- Sliding core of a scriber's head: carries handle and cutter shaft.
- Datum: cam plate's underside.
- Guide: 8 mm stainless bore, 19 mm long, its top 3 to 8.5 mm below datum.
- Height dial: a 1.5 mm roof with a 9.2 mm hole, directly under the cam plate, sets the quill's height. Dial bore 11.5 mm; a spring pushes the quill up.
- Cam plate: 4 mm thick, hole 7.4 x 9.2 mm; may not turn on the quill.
- Handle: turns on it; bore 7 mm, from 4.2 to 18.2 mm up.
- Shaft: at most 3.98 mm up to 0.5 mm below datum, 3 mm above; must stop after rising 1.5 mm.
- Force nut: M8 x 0.5. Its floor stops on the quill 44 mm down. After 5 mm of travel, its 2 mm stop screw, 14 mm above the floor and reaching in to 6.1 mm diameter, must stop too.
- Loads: 4 N m at the handle; 88 N sideways on the cutter, 48 mm below the guide.
- Greased. 200 yearly.

Nearly every part of the head runs on this one, so I turn it from free-cutting brass, which slides well on stainless steel.

The guide is 7.99 mm thick and 25 mm long, enough to fill the 19 mm bore through all 5.5 mm of travel. An 11 mm flange sits under the dial's roof. Above it, two flats 7.2 mm apart key the cam plate.

The handle turns on a 6.96 mm journal, so the hand's load bypasses the shaft. There the stress is 4000 / 31.4 = 127 MPa.

The shaft's bore is 4 mm for 45 mm, then 3.3 mm. That step stops the shaft after 1.5 mm.

Below the guide, a waist 5.9 mm thick and 8.5 mm long gives the stop screw its room, and the waist's lower end is the stop at full force. This is the weakest section: 88 x 48 / 15.9 = 266 MPa if the quill took it alone. Brass yields at about 300 MPa, and the steel shaft inside shares the load.

CAD program (build123d, mm):

```python
"""Quill. From below: pilot, force thread, waist, guide and head.

z = 0 is its lower end; the cam plate's underside, the datum, is at z = 44.
"""

from build123d import *

PLATE_T = 4
UNDERLAY_T = 1
FACING_T = 0.5
TABLE_Z = UNDERLAY_T + PLATE_T + FACING_T
CUTTER_L = 26
SLIDE_Z = 80
PITCH, DIAL_TRAVEL = 0.5, 5
HEIGHT_SET = FORCE_SET = PITCH  # both dials stand at one turn
UNDER_ZERO = PITCH  # a spare turn, so that zero can be set with the wheel on the table
DIAL_H = 11
HUB_H = 5
ROOF_T = 1.5
QUILL_D, QUILL_BORE_L, FLANGE_D, FLANGE_T = 8, 45, 11, 1
DRIVE_D = 9
DRIVE_AF = 7.2
DRIVE_L = 3.5
FORCE_FLOOR = 1.5
PILOT_D = 7
PILOT_L = 1.2
STOP_D = 2
STOP_H = 15.5
WAIST_D = 5.9
WAIST_L = 8.5
POINTER_T = 1.5
SPACER_T = 1.2
SPRING_L = 15.5
CAM_T = 4
CAM_GAP = 0.2
JOURNAL_D = 7
JOURNAL_L = 13
SHAFT_D = 4
TAIL_CLEAR = 3.3
SCALE_T = 0.8
RUN = 0.04
GUIDED = 0.01
EDGE = 0.3
HOLDER_Z = TABLE_Z + HEIGHT_SET + CUTTER_L
SPRING_Z = HOLDER_Z + SCALE_T + SPACER_T
POINTER_Z = SPRING_Z + SPRING_L
FORCE_Z = POINTER_Z + POINTER_T
QUILL_Z = FORCE_Z + FORCE_FLOOR + FORCE_SET
DIAL_Z = SLIDE_Z + UNDER_ZERO + HEIGHT_SET
CAM_Z = DIAL_Z + HUB_H + DIAL_H
FLANGE_Z = CAM_Z - ROOF_T - FLANGE_T
CONE_Z = CAM_Z + CAM_T + CAM_GAP
QUILL_L, QUILL_FLANGE, QUILL_DRIVE = CONE_Z + JOURNAL_L - QUILL_Z, FLANGE_Z - QUILL_Z, CAM_Z + DRIVE_L - QUILL_Z
QUILL_WAIST = STOP_H - STOP_D / 2 - FORCE_FLOOR - DIAL_TRAVEL
UP, DOWN = (Align.CENTER, Align.CENTER, Align.MIN), (Align.CENTER, Align.CENTER, Align.MAX)


def turned(*profile):
    """A round piece from its half section, (radius, z)."""
    with BuildPart() as piece:
        with BuildSketch(Plane.XZ):
            Polygon(*profile, align=None)
        revolve(axis=Axis.Z)
    return piece.part


def ring(outside, bore, length):
    with BuildPart() as piece:
        Cylinder(outside / 2, length, align=UP)
        Hole(bore / 2)
    return piece.part


def quill_head():
    """The quill from its flange up: the drive for the cam plate, and the handle's journal."""
    flange, journal = QUILL_FLANGE + FLANGE_T, (JOURNAL_D - RUN) / 2
    return [(FLANGE_D / 2, flange), (DRIVE_D / 2, flange), (DRIVE_D / 2, QUILL_DRIVE), (journal, QUILL_DRIVE), (journal, QUILL_L - EDGE), (journal - EDGE, QUILL_L)]


pilot, guide = PILOT_D / 2, (QUILL_D - GUIDED) / 2
with BuildPart() as quill:
    add(turned((0, 0), (pilot, 0), (pilot, PILOT_L), (guide, PILOT_L + PITCH), (guide, QUILL_FLANGE), (FLANGE_D / 2, QUILL_FLANGE), *quill_head(), (0, QUILL_L)))
    with Locations((0, 0, QUILL_WAIST)):
        add(ring(FLANGE_D, WAIST_D, WAIST_L), mode=Mode.SUBTRACT)
    with Locations(*[(side * (DRIVE_AF + DRIVE_D) / 2, 0, QUILL_DRIVE) for side in (-1, 1)]):
        Box(DRIVE_D, DRIVE_D, CAM_T, align=DOWN, mode=Mode.SUBTRACT)
    Hole(SHAFT_D / 2, QUILL_BORE_L)
    Hole(TAIL_CLEAR / 2)

result = quill.part
```
